Wherever a tap-off box is to be plugged into a live overhead busway, a length of its underside has to come open by hand, with only a screwdriver. This cover closes 461 mm of it between two fixed short covers, and may later be cut shorter and put back. Heights are from the housing's underside, in mm. The housing has a rebate 116.5 wide and 1.2 deep. Above it the opening narrows to 103 between two lips, whose tops are 11 up; behind each lip is a room 3 deep, up to 15.5 high. A groove over the left edge admits the screwdriver. Each neighbouring cover has a lap, 107.5 wide, that reaches 8 past its end, from 1.3 to 2.3 up. No 1 mm wire may pass. The housing warms by up to 60 K. Two are used in a busway length, which makes 40,000 a year.

A cover that is cut to length on site must hold at any length, so its snap runs all along it. That makes it an extrusion, in PA6-GF30 V0, whose glass keeps its growth close to the aluminium's; 460 long leaves 0.5 at each end.

Two cranked legs reach 14.5 up and catch 1.3 behind the lips. They are long and only 0.9 to 1 thick: pressing in strains them by about 1.5 x 1.0 x 1.3 / 11² = 1.6 %. Their 60° ramps stay sprung by 0.4, which pulls the plate into its rebate and holds a cut piece by friction.

The plate is 115 wide. It is 1.6 thick between the legs, so that their spring bows it little, and 1.2 outside them, flush with the housing. At each end the legs are milled back by 9 and the plate thinned to 1.2, so the neighbour's lap slips in behind it.

The model, in build123d:

```python
"""Cover strip."""

from math import radians, tan
from build123d import *

WIDTH = 140
PLAY = 0.2  # a side, between short pieces
MOUTH_WIDTH = 103  # between the lips that the covers catch behind
CATCH_Z = 11
REBATE_DEPTH = 1.2
STRIP_LENGTH = 460
COVER_WIDTH = 115
COVER_WALL = 1.2  # in the rebate and under a lap
COVER_PLATE = 1.6  # between the legs, so that their spring bows it little and the seams stay shut
COVER_FLOOR_Z = REBATE_DEPTH - COVER_WALL + COVER_PLATE
COVER_LEG, COVER_ROOT = 0.9, 1  # a leg at its knee and at its root
COVER_CATCH = 1.3  # behind each lip
COVER_RAMP = 60  # degrees to the plate
COVER_PRELOAD = 0.4  # each leg is sprung in so far, and its ramp draws the cover into the rebate
COVER_TOP_Z = 14.5
COVER_CORNER = 0.3
LAP_LENGTH = 8  # a short cover's lap lies behind each seam, which opens 2.7 with all the slack in it
LEG_SETBACK = LAP_LENGTH + 1  # a strip's legs end short of the laps


def outline_of(*corners):
    """A face through the corners, in either order round it."""
    turn = sum(a[0] * b[1] - b[0] * a[1] for a, b in zip(corners, corners[1:] + corners[:1]))
    with BuildSketch() as outline:
        Polygon(*(corners if turn > 0 else corners[::-1]), align=None)
    return outline.sketch


def both_sides(*corners):
    """A face on the right and its mirror image on the left."""
    with BuildSketch() as pair:
        add(outline_of(*corners))
        add(outline_of(*[(-x, z) for x, z in corners]))
    return pair.sketch


def cover_section():
    """A plate with two long legs, unstrained. Their cranked ends catch behind the lips and let go over a ramp"""
    edge_x, under_z = COVER_WIDTH / 2, REBATE_DEPTH - COVER_WALL
    leg_x, barb_x = MOUTH_WIDTH / 2 - PLAY, MOUTH_WIDTH / 2 + COVER_CATCH
    rise = tan(radians(COVER_RAMP))
    knee_z, barb_z = CATCH_Z - (COVER_PRELOAD + PLAY) * rise, CATCH_Z + (COVER_CATCH - COVER_PRELOAD) * rise
    inside = COVER_LEG * tan(radians((90 - COVER_RAMP) / 2))
    with BuildSketch() as section:
        add(both_sides((0, under_z), (edge_x, under_z), (edge_x, REBATE_DEPTH), (leg_x, REBATE_DEPTH), (leg_x, knee_z), (barb_x, barb_z),
                       (barb_x, barb_z + inside), (barb_x - COVER_LEG / 2, COVER_TOP_Z), (barb_x - COVER_LEG - inside, COVER_TOP_Z),
                       (barb_x - COVER_LEG - inside, barb_z), (leg_x - COVER_LEG, knee_z + inside), (leg_x - COVER_ROOT, COVER_FLOOR_Z), (0, COVER_FLOOR_Z)))
        fillet(section.vertices(), COVER_CORNER)
    return section.sketch


section = cover_section()
with BuildPart() as strip:
    with BuildSketch(Plane.XZ):
        add(section)
    extrude(amount=STRIP_LENGTH / 2, both=True)
    # The legs are cut back and the plate is thinned for the laps
    with BuildSketch(Plane.XY.offset(REBATE_DEPTH)):
        with GridLocations(0, STRIP_LENGTH, 1, 2):
            Rectangle(WIDTH, 2 * LEG_SETBACK)
    extrude(amount=COVER_TOP_Z, mode=Mode.SUBTRACT)

result = strip.part
```
